A drone's flight battery, 44 mm wide, 138 mm long, 42 mm high and 520 g, slides in from the front and must lie at the same place each time, from y = -42 to 96 (y aft from the craft's centre, z up from the carrying plate). The plate offers 3.4 mm holes at (±18, -8) and (±18, 68), screwed from below. An autopilot stands through the plate from y = -57 to -19, up to z = 7, and must not touch the battery; with the battery out, a key has to reach arm clamp screws under and behind its rear end, the nearest at (±21, 86) and (±17, 98). A strap, 20 mm wide, goes round the battery and whatever stops it. A soft foam pad, 4 mm thick, under a deck at z = 55 presses the battery down. Landings reach 3 g, or 15 N, and 20 trays are needed a year.

The autopilot's height sets the tray's. At 9.6 mm thick it carries the battery 2.6 mm above the cube. The battery's top then lies at z = 51.6 and squeezes the foam pad by 0.6 mm, so a thicker tray would make the battery hard to slide in. It starts at y = -17, just behind the cube, and the battery's front end overhangs it.

PLA printed flat, with the stop upwards, suits 20 a year and needs no support. Two rails, 2 mm thick and 5 mm high, guide the battery with 1 mm of play a side. They flare at the front, where the tray's top edge is also chamfered, so the pack finds its way in.

The rear stop is 24 mm wide, 8 mm thick and 28 mm high, tall enough for the strap to go round it. Even 15 N at its very top bends it to under 2 MPa. Behind y = 76 the tray narrows to the stop's width, which leaves room for the key.

The four holes for threaded inserts are blind, 6 mm deep. That keeps 3.6 mm of plastic between metal and cells.

The part in CadQuery (millimetres):

```python
"""Battery tray. Lifts the battery over the autopilot and its cables; two rails lead it in against a stop"""

import cadquery as cq

INSERT_D = 4
INSERT_L = 4
BATTERY, BATTERY_FRONT = (44, 138, 42), -42  # as far forward as the nose allows, for balance
TRAY_T, TRAY_Y = 9.6, (-17, 76, 90)
TRAY_RAIL, TRAY_PLAY, TRAY_STOP = (2, 5), 1, (24, 8, 28)
TRAY_SCREWS = [(x, y) for y in (-8, 68) for x in (18, -18)]
BATTERY_REAR = BATTERY_FRONT + BATTERY[1]


def both_sides(half):
    """A closed outline from its port half, given front to rear."""
    return [*half, *((-x, y) for x, y in reversed(half))]


front, shoulder, neck = TRAY_Y
inner = BATTERY[0] / 2 + TRAY_PLAY
half, (stop_w, stop_t, stop_h) = inner + TRAY_RAIL[0], TRAY_STOP

tray = (
    cq.Workplane("XY")  # narrow at the rear, where the key reaches the clamp screws
    .polyline(both_sides([(half, front), (half, shoulder), (stop_w / 2, neck), (stop_w / 2, BATTERY_REAR + stop_t)]))
    .close()
    .extrude(TRAY_T)
    .edges("|Z")
    .fillet(1.9)
    .faces(">Z")
    .edges("<Y")
    .chamfer(1)
)
rail = (
    cq.Workplane("XY")
    .polyline([(half - 1, front + 2), (half, front + 2), (half, shoulder - 2), (inner, shoulder - 2), (inner, front + 8)])
    .close()
    .extrude(TRAY_T + TRAY_RAIL[1])
)
stop = (
    cq.Workplane("XY")
    .center(0, BATTERY_REAR + stop_t / 2)
    .rect(stop_w, stop_t)
    .extrude(TRAY_T + stop_h)
    .edges("|Z")
    .fillet(1.9)
)
inserts = (  # blind, so that no metal faces the cells
    cq.Workplane("XY")
    .pushPoints(TRAY_SCREWS)
    .circle(INSERT_D / 2)
    .extrude(INSERT_L + 2)
)

result = tray.union(rail).union(rail.mirror("YZ")).union(stop).cut(inserts)
```
